- Turns two lift chains and one electric lead over the top of a pallet stacker's ram.
- Datum: its axis and its middle plane.
- Leaf chains, 20 mm wide and 12 mm high, run 17 mm to either side of the middle, with their centre lines at a radius of 50 mm.
- The lead is 5.5 mm thick and runs in the middle plane at the same radius.
- A bronze bush, 36 mm outside, is pressed into the sheave and turns on a fixed pin.
- The cheeks at its sides are 62 mm apart. A keeper plate lies 59 mm above the axis.
- Load: 32 kN with a full pallet, 50 kN if the lift jams at relief pressure.
- Just under two turns a lift. Dusty indoor air, some chain oil.
- 300 a year.

The chains' plate edges press on the groove floors at every lift, so the sheave is turned from 42CrMo4 and hardened. The bore is ground afterwards to 36 mm, to hold the pressed bush.

Each chain groove is 21 mm wide, 0.5 mm more than the chain on each side. Its floor lies at a radius of 44 mm, which puts the chain's centre line at 50. The outside diameter of 112 mm makes the groove 12 mm deep, the chain's full height, and leaves 3 mm under the keeper. A slack chain then can't climb out.

The lead gets its own groove, 8 mm wide with its floor at 47 mm, and 2.5 mm ribs keep the chains off it. At 60 mm wide the sheave clears the cheeks by 1 mm a side. Between bore and chain groove 26 mm of steel remain.

The part in CadQuery (millimetres):

```python
"""Sheave."""

import cadquery as cq

SIDES = (-1, 1)
SHEAVE_D = 112
SHEAVE_W = 60
SHEAVE_BORE = 36
CHAIN_R, CHAIN_Y, CHAIN_H, CHAIN_W = 50, 17, 12, 20  # leaf chain LH0844


def sleeve(bore, outside, z0, z1):
    """A ring about the z axis."""
    return cq.Workplane("XY", origin=(0, 0, z0)).circle(outside / 2).circle(bore / 2).extrude(z1 - z0)


SHEAVE_GROOVES = [*((s * CHAIN_Y - CHAIN_W / 2 - 0.5, s * CHAIN_Y + CHAIN_W / 2 + 0.5, CHAIN_R - CHAIN_H / 2) for s in SIDES), (-4, 4, CHAIN_R - 3)]  # from, to, root

result = sleeve(SHEAVE_BORE, SHEAVE_D, -SHEAVE_W / 2, SHEAVE_W / 2).faces("|Z").edges().chamfer(0.8)
for z0, z1, root in SHEAVE_GROOVES:
    result = result.cut(sleeve(2 * root, 2 * SHEAVE_D, z0, z1))
```
